A 75 mm polyamide wheel takes part of a machine's weight while it is pushed across a room. The wheel has no bearing. This part gives it something smooth to turn on.

- Wheel bore 12 mm, hub 25.4 mm wide
- A fixed M8 screw runs through the middle
- The part is clamped endwise between a steel cheek and an M8 washer; the wheel must stay free when the screw is tight
- Load 250 N, walking pace, a few minutes a day
- Dusty floors, no regular oiling
- 200 a year

Polyamide would wear on a screw thread, so the wheel turns on a plain sleeve and the screw only clamps. Free-cutting brass C360 runs well against polyamide without oil, doesn't rust, and turns quickly from bar.

The outside is 11.9 mm, 0.1 mm under the wheel's bore. The bore is 8.2 mm for the M8 screw.

Length does the most important work. At 26 mm the sleeve is 0.6 mm longer than the hub, so cheek and washer tighten on brass and the wheel keeps its play.

Pressure is 250 / (11.9 x 25.4) = 0.8 MPa, which is light, but heat is what limits dry polyamide. At a walking pace of 1.2 m/s the bore slides at 1.2 x 11.9 / 75 = 0.19 m/s, so pressure times speed is 0.16 MPa m/s, over the 0.1 or so that it stands in steady running. Short pushes keep it safe: across a 10 m room, friction of about 0.3 x 250 = 75 N over 1.6 m of sliding makes 120 J, and if the 13 g sleeve took it all, it would warm by about 25 K. On longer hauls the wheel needs pauses to cool. The ends are faced to length and the edges tumbled.

The model, in build123d:

```python
"""Auxiliary bush."""

from build123d import *

X, Y, Z = Vector(1, 0, 0), Vector(0, 1, 0), Vector(0, 0, 1)
O = Vector(0, 0, 0)
CUT = Mode.SUBTRACT
AUX_WHEEL = Vector(241, 313, 120)
AUX_BUSH_D = 12
AUX_Y = 300
AUX_CHEEK = 26


def facing(at, out=Z, x=None):
    """A place whose z points along out."""
    return Location(Plane(Vector(at), x_dir=x or (Y if abs(out.X) > 0.9 else X), z_dir=out))


def boss(spots, out, d, height, mode=Mode.ADD):
    with Locations(*[facing(spot, out) for spot in spots]):
        Cylinder(d / 2, height, align=(Align.CENTER, Align.CENTER, Align.MIN), mode=mode)


def drill(spots, out, d, depth):
    """Holes into the face that looks along out; at a thread's major diameter they are tapped through."""
    boss(spots, -out, d, depth, CUT)


bore = 8.2
outside = AUX_BUSH_D - 0.1
length = 2 * (AUX_Y + AUX_CHEEK - AUX_WHEEL.Y)

with BuildPart() as part:
    boss([O], Z, outside, length)
    drill([O], -Z, bore, length)

result = part.part
```
